- One of two posts in a welded lift tower. It carries a vertical guide rail.
- Datum: the middle of the face where the rail sits.
- Plates above and below are 1,103 mm apart and are welded to the post's ends.
- Rail: size 15, 15 mm wide, 18 M4 screws at 60 mm pitch, centred. An end stop with one M4 screw sits 8 mm from each end. The rail must lie straight after welding.
- A bay wall is fixed to the inner side, 26 mm behind the datum face, at mid-height and 450 mm above and below.
- Panels are fixed on the back at heights of -515, ±330, ±150 and +270 mm from the middle, not all of them on every post.
- The guide block twists the rail sideways with up to 31 N m.
- Left and right posts in two towers: 400 a year.

Standard 30 x 50 x 5 mm S235 tube, sawn to 1,103 mm, does the job with little stress: 31 N m over a section modulus of about 4,800 mm³ is 6.5 MPa. Straightness matters more.

The tube's 7.5 mm corners leave a flat exactly 15 mm wide, with nothing spare beside the rail. Milling 1 mm off that face widens the flat to 22.5 mm. I do it after the tower is welded, both posts in one holding, so the cut also removes the weld's distortion. The wall left is 4 mm, more than five turns of M4, so the screws of rail and end stops need no nuts inside a closed tube.

All other threads are M4 in the 5 mm walls. The hole pattern is symmetrical about mid-height. Turned end for end, the same piece therefore serves the other side, and there is one part to make. Some back holes stay unused. The rail seat is masked when the tower is powder coated.

CAD program (build123d, mm):

```python
"""Upright."""

from functools import cache
from build123d import *

SKIN = 1.5
Z_PLATE, PLATE_T = 180, 12
Z_BAY = Z_PLATE + PLATE_T
Z_REAR = 1315.5
LID_GAP = 3
Z_HEAD = Z_REAR - SKIN - LID_GAP
RAIL_PITCH = 60
RAIL_HOLES = 18
TUBE_W, TUBE_DEPTH, TUBE_WALL, BAR_T = 30, 50, 5, 8
SEAT_CUT = 1
TUBE_BACK = TUBE_DEPTH - SEAT_CUT
Z_FOOT = Z_BAY + BAR_T
UPRIGHT_L = Z_HEAD - BAR_T - Z_FOOT
BUFFER_H = 16
RAIL_Z = [RAIL_PITCH * (k - (RAIL_HOLES - 1) / 2) for k in range(RAIL_HOLES)]
WALL_SCREW_Y, WALL_SCREW_Z, BACK_SCREW_Z = 26, (-450, 0, 450), (150, 270)
PANEL_SCREW_Z = (-150, 150, 330)
SERVICE_SCREW_Z = (330, 515)
CUT = Mode.SUBTRACT
FACING = {"+z": Rot(0, 0, 0), "-z": Rot(180, 0, 0), "+x": Rot(0, 90, 0), "-x": Rot(0, -90, 0), "+y": Rot(-90, 0, 0), "-y": Rot(90, 0, 0)}


def spots(way, level, points=((0, 0),)):
    """Places on a face that looks that way, at that level; points are the other two coordinates."""
    k = "xyz".index(way[1])
    return [Pos(*p[:k], level, *p[k:]) * FACING[way] for p in points]


def grid(us, vs):
    return [(u, v) for u in us for v in vs]


def pair(size):
    return -size / 2, size / 2


def outline(points):
    """A sketch through corners (u, v), or (u, v, radius) where they are rounded."""
    face = Face(Wire.make_polygon([p[:2] for p in points]))
    for u, v, radius in (p for p in points if len(p) == 3):
        face = face.fillet_2d(radius, [face.vertices().sort_by_distance((u, v, 0))[0]])
    return face


def rounded(width, height, radius, at=(0, 0)):
    return outline([(at[0] + u * width / 2, at[1] + v * height / 2, radius) for u, v in ((-1, -1), (1, -1), (1, 1), (-1, 1))])


def prism(axis, sketch, a, b, mode=Mode.ADD):
    """Extrudes a sketch, drawn in the other two coordinates, from a to b along the axis."""
    way = Vector(*(float(axis == k) for k in "xyz"))
    plane = {"x": Plane.YZ, "y": Plane.XZ, "z": Plane.XY}[axis]
    extrude(Pos(way * min(a, b)) * (plane * sketch), abs(b - a), dir=way, mode=mode)


def box(xs, ys, zs, mode=Mode.ADD):
    with Locations((sum(xs) / 2, sum(ys) / 2, sum(zs) / 2)):
        Box(*(abs(b - a) for a, b in (xs, ys, zs)), mode=mode)


def holes(d, depth, places):
    with Locations(*places):
        Cylinder(d / 2, depth, align=(Align.CENTER, Align.CENTER, Align.MAX), mode=CUT)


@cache
def make_upright():
    """About the middle of its rail seat, which is milled in the welded tower. Turned end for end it serves the other side."""
    middle = (0, TUBE_DEPTH / 2 - SEAT_CUT)
    with BuildPart() as p:
        prism("z", rounded(TUBE_W, TUBE_DEPTH, 1.5 * TUBE_WALL, middle) - rounded(TUBE_W - 2 * TUBE_WALL, TUBE_DEPTH - 2 * TUBE_WALL, TUBE_WALL / 2, middle), *pair(UPRIGHT_L))
        box(pair(TUBE_W), (-SEAT_CUT, 0), pair(UPRIGHT_L), CUT)
        holes(4, TUBE_WALL, spots("-y", 0, grid([0], [*RAIL_Z, *pair(UPRIGHT_L - BUFFER_H)])))
        holes(4, TUBE_WALL, spots("-x", -TUBE_W / 2, grid([WALL_SCREW_Y], WALL_SCREW_Z)))
        holes(4, TUBE_WALL, spots("+y", TUBE_BACK, grid([0], sorted({s * z for s in (-1, 1) for z in (*BACK_SCREW_Z, *PANEL_SCREW_Z, *SERVICE_SCREW_Z)}))))
    return p.part


result = make_upright()
```
